This part lets a ceiling fan hang plumb under a sloping ceiling. It rests in a canopy opening whose conical face, 57 degrees from horizontal, runs between radii of 22.7 and 24.1 mm. Heights are from the underside of the canopy's floor. The part carries a 21 mm rod by a 6 x 45 mm cross pin centred 8.4 mm up. A fixed tongue, 4.5 mm wide, lies 1 to 3 mm up with its tip at a radius of 22.5 mm, at right angles to the pin, and must stop the part from turning. The fan may swing 19 degrees any way. The load is 175 N down and 1.1 Nm of twist, indoors and dry. The rod must not rattle. Production is 50,000 a year.

The seat wants a sphere, and a radius of 28 mm touches the cone at 28 x sin 57 = 23.5 mm, the middle of its face. Only the lower half is needed: the top is cut 1 mm below the centre, which still leaves ball above the seat at 19 degrees of swing.

PA6 slides on the plated lip and can be moulded in one piece. A solid half ball would sink and cool slowly, so it is cored from above to walls of about 2.5 mm, with a hub round the rod and four 2 mm ribs.

The pin drops into a saddle open at the top. On the hub walls alone, 175 N gives about 6 MPa. Two opposite grooves, 7 mm wide at the bottom and 3.5 mm deep, take the tongue either way round, and the wall steps in behind them to keep its thickness. An M4 set screw in a thicker pad takes up the rod's play.

The model, in CadQuery:

```python
"""Hanger ball, about the sphere's centre, which sits 14.4 mm above the underside of the canopy's floor."""

import math

import cadquery as cq

BALL_R, BALL_WALL, BALL_TOP, BALL_BOTTOM = 28, 2.5, -1, -25.4
GROOVE_W, GROOVE_DEPTH, GROOVE_END = 7, 3.5, 13.5
BALL_PIN_Z, BALL_RIB = -6, 2
BALL_SCREW_Z, BALL_SCREW_ANGLE = -18.5, 210
PIN_D = 6
PIN_HOLE = 6.2
CROSS_PIN_L = 45
ROD_HOLE = 21.4


def radial(r, angle, z):
    """A place on a round wall: z points out of it, x down."""
    x, y = math.cos(math.radians(angle)), math.sin(math.radians(angle))
    return cq.Workplane(cq.Plane(origin=(r * x, r * y, z), xDir=(0, 0, -1), normal=(x, y, 0)))


def turned(*profile):
    return cq.Workplane("XZ").polyline(profile).close().revolve(360, (0, 0, 0), (0, 1, 0))


def ball_rib(width, top, angles, start=0):
    """Drafted slabs that run outward through the ball."""
    half_top = width / 2 - (top + BALL_R) / math.tan(math.radians(89.3))
    slab = (
        cq.Workplane("YZ")
        .workplane(offset=start)
        .polyline([(-width / 2, -BALL_R), (width / 2, -BALL_R), (half_top, top), (-half_top, top)])
        .close()
        .extrude(BALL_R)
    )
    ribs = slab.rotate((0, 0, 0), (0, 0, 1), angles[0])
    for a in angles[1:]:
        ribs = ribs.union(slab.rotate((0, 0, 0), (0, 0, 1), a))
    return ribs


def ball_moulding():
    hub_r, inner_r = ROD_HOLE / 2 + BALL_WALL - 0.1, BALL_R - BALL_WALL
    room = (
        cq.Workplane("XY")
        .sphere(inner_r)
        .rotate((0, 0, 0), (0, 0, 1), 60)
        .cut(ball_rib(GROOVE_W + 2 * BALL_WALL, 0, (0, 180)))  # the wall steps in behind the grooves
        .union(cq.Workplane("XY").sphere(inner_r - GROOVE_DEPTH).rotate((0, 0, 0), (0, 0, 1), 60))
        .cut(cq.Workplane("XY").box(3 * BALL_R, 3 * BALL_R, 2 * BALL_R, centered=(True, True, False)))
        .cut(cq.Solid.makeCone(hub_r + 0.4, hub_r, BALL_R, pnt=cq.Vector(0, 0, -BALL_R)))
        .cut(ball_rib(BALL_RIB, 0, (60, 120, 240, 300)))
    )
    room = room.edges().filter(lambda e: e.Center().z < BALL_TOP).fillet(0.7)
    room = room.cut(ball_rib(7, BALL_SCREW_Z + 3.5, [BALL_SCREW_ANGLE]))  # pad for the set screw

    grooves = ball_rib(GROOVE_W, 0, (0, 180), GROOVE_END).cut(
        cq.Workplane("XY").sphere(BALL_R - GROOVE_DEPTH).rotate((0, 0, 0), (0, 0, 1), 60)
    )

    # saddle of the cross pin
    seat_z = BALL_PIN_Z + (PIN_HOLE - PIN_D) / 2
    saddle = (
        cq.Workplane("XZ")
        .moveTo(-PIN_HOLE / 2, seat_z)
        .lineTo(-PIN_HOLE / 2 - 0.1, 0)
        .lineTo(PIN_HOLE / 2 + 0.1, 0)
        .lineTo(PIN_HOLE / 2, seat_z)
        .threePointArc((0, seat_z - PIN_HOLE / 2), (-PIN_HOLE / 2, seat_z))
        .close()
        .extrude(CROSS_PIN_L / 2, both=True)
    )

    return (
        cq.Workplane("XY")
        .sphere(BALL_R)
        .intersect(turned((ROD_HOLE / 2, BALL_BOTTOM), (BALL_R, BALL_BOTTOM), (BALL_R, BALL_TOP), (ROD_HOLE / 2 + 0.25, BALL_TOP)))
        .cut(room)
        .cut(grooves)
        .cut(saddle)
    )


screw_hole = radial(0, BALL_SCREW_ANGLE, BALL_SCREW_Z).circle(4 / 2).extrude(BALL_R)  # M4

result = ball_moulding().cut(screw_hole)
```
